Design the seat that joins a swivel caster to the corner of a welded vehicle chassis; there are four corners, two of them mirror images of the others, and 800 seats are needed a year. Taking the caster's swivel axis as the datum, its 70 × 70 mm top plate has four M8 screws on a 52 mm square and bears on the seat from below, an upright web stands 67 mm to one side, from 7 mm before the axis onward, and an end beam stands 65 mm ahead, square to the web, and reaches 56 mm out from it. On an uneven floor one caster can carry 900 N, and its wheel trails 20 mm, so that the load can act up to 87 mm from the web.

Two faces at right angles are there to weld to, so a flat plate in the corner does the job. It meets the web over 70 mm and the beam over 53 mm.

If the web's side alone carried everything, the moment would be 900 N × 87 mm = 78 N m. An 8 mm plate, 70 mm wide, has 747 mm³ there, which gives 105 MPa. S235 bears that, and the beam's weld brings it down further.

Eight millimetres also gives the M8 screws one diameter of thread, so the caster bolts on from below without nuts. The free edges run 38 mm from the axis, just outside the caster's plate, and the corners between are cut off at a slant.

The threads go right through and nothing marks a top or a bottom. One laser-cut piece, turned over, therefore fits the mirrored corners too.

The model, in FreeCAD:

```python
"""Caster pad."""

import FreeCAD as App
import Part
from FreeCAD import Vector

SKIN = 1.5
BASE_X = 555
HOOD_GAP = 1.5  # all round between the welded hood and the welded chassis
HATCH_T = SKIN + HOOD_GAP
PLATE_T = 5
WEB_Y = 144
BEAM_X = BASE_X - HATCH_T - PLATE_T
ARCH_X = (270, 475)
CASTER_X = 482
CASTER_Y = 216
PAD_T = 8
SIGNS = (-1, 1)
CASTER_SCREWS = [(i * 26, j * 26) for i in SIGNS for j in SIGNS]


def prism(points, start, end):
    """Extrudes a closed outline through (x, y) corners along Z; a third number rounds that corner."""
    corners = [Vector(p[0], p[1], start) for p in points]
    solid = Part.Face(Part.makePolygon(corners + corners[:1])).extrude(Vector(0, 0, end - start))
    for x, y, r in (p for p in points if len(p) == 3):
        middle = Vector(x, y, (start + end) / 2)
        solid = solid.makeFillet(r, [e for e in solid.Edges if e.CenterOfMass.distanceToPoint(middle) < 0.001])
    return solid


web, beam = WEB_Y + PLATE_T - CASTER_Y, BEAM_X - CASTER_X
part = prism([(ARCH_X[1] - CASTER_X + 2, web), (beam, web), (beam, 202 - CASTER_Y), (36, 38, 8), (-38, 38, 8), (-38, -34, 8)], -PAD_T / 2, PAD_T / 2)
part = part.cut([Part.makeCylinder(8 / 2, PAD_T + 2, Vector(x, y, -PAD_T / 2 - 1)) for x, y in CASTER_SCREWS])

result = part
Part.show(result)
```
